- Job: carries one front wheel of a walk-behind planting machine and sets its distance from the centre line.
- It slides in the end of a square tube, 40 × 40 mm with 4 mm walls (32 mm clear inside).
- The tube's top wall has two 10.5 mm holes, 20 and 70 mm from its end.
- An 8 mm leg plate is welded to the bar's outer end. Its inner face must lock at 5, 30 and 55 mm outside the tube's end.
- Load: 1,200 N upwards at the wheel, when the nose drops on one side. The wheel stands up to 330 mm behind the bar's axis and 72 mm inboard of the leg plate.
- No rattle once set; the user resets it with one spanner.
- Mud and washing down. 600 a year.

The wheel trails the bar, so twist governs: 1,200 N × 330 mm = 396 N·m. A solid 30 mm square has a torsion modulus of about 5,600 mm³, which gives 71 MPa in the full section. At the edge of a threaded hole the local tension can reach about four times that, some 285 MPa, so the bar is of S355 and not S235. A sawn length needs no further shaping.

The 30 mm section leaves 1 mm at each side in the tube. Bolts through the top wall draw the bar up against it, which takes out the remaining 2 mm of play.

Five M10 threads run through the bar, 25 mm apart, the first 25 mm from the outer end. The tube's holes are 50 mm apart, so they meet threads 1 and 3, 2 and 4, or 3 and 5. Those are the three settings.

At 145 mm long, the bar still has 90 mm inside the tube at the widest setting, with both bolts in use.

CAD program (build123d, mm):

```python
"""Track bar. Carries a front leg plate and slides in the front beam; two bolts draw it up against the beam's top wall."""

import math
from build123d import *

SUB = Mode.SUBTRACT
O = Vector(0, 0)


def polar(r, angle):
    return Vector(r * math.cos(math.radians(angle)), r * math.sin(math.radians(angle)))


TRACK_STEP, TRACK_BAR, TRACK_BAR_LONG, TRACK_BOLTS = 25, 30, 145, (25, 75)  # each wheel moves out by one or two steps, for tracks of 730 and 780


def flat(wire):
    face = Face(wire)
    return Sketch([face if face.normal_at().Z > 0 else -face])


def rounded_line(points, radii, close=False):
    """A line through points, each corner rounded by its radius."""
    points, ends, edges = [Vector(p) for p in points], [], []
    for k, (p, r) in enumerate(zip(points, radii)):
        if not r or not close and k in (0, len(points) - 1):
            ends.append((p, None, p))
            continue
        u, v = (points[k - 1] - p).normalized(), (points[(k + 1) % len(points)] - p).normalized()
        half = math.acos(u.dot(v)) / 2
        ends.append((p + u * (r / math.tan(half)), p + (u + v).normalized() * (r / math.sin(half) - r), p + v * (r / math.tan(half))))
    for k, (a, mid, b) in enumerate(ends):
        if mid is not None:
            edges.append(Edge.make_three_point_arc(a, mid, b))
        if (close or k < len(ends) - 1) and (ends[(k + 1) % len(ends)][0] - b).length > 1e-6:
            edges.append(Edge.make_line(b, ends[(k + 1) % len(ends)][0]))
    return Wire(edges)


def outline(*corners, r=0):
    """A polygon; a corner (x, y, radius) has a radius of its own."""
    corners = [(c.X, c.Y) if isinstance(c, Vector) else c for c in corners]
    return flat(rounded_line([c[:2] for c in corners], [c[2] if len(c) > 2 else r for c in corners], close=True))


def panel(x0, x1, y0, y1, r=0):
    return outline((x0, y0), (x1, y0), (x1, y1), (x0, y1), r=r)


def disc(d, at=O):
    return flat(Wire.make_circle(d / 2)).moved(Pos(at))


def cross_hole(d, z, turn=0):
    """A hole across the Z axis, to be extruded both ways."""
    return Plane((0, 0, z), z_dir=polar(1, turn)) * disc(d)


with BuildPart() as bar:
    extrude(panel(-TRACK_BAR / 2, TRACK_BAR / 2, -TRACK_BAR / 2, TRACK_BAR / 2, 2), TRACK_BAR_LONG)
    extrude([cross_hole(10, TRACK_BOLTS[0] + k * TRACK_STEP, 90).face() for k in range(5)], TRACK_BAR, both=True, mode=SUB)

result = bar.part
```
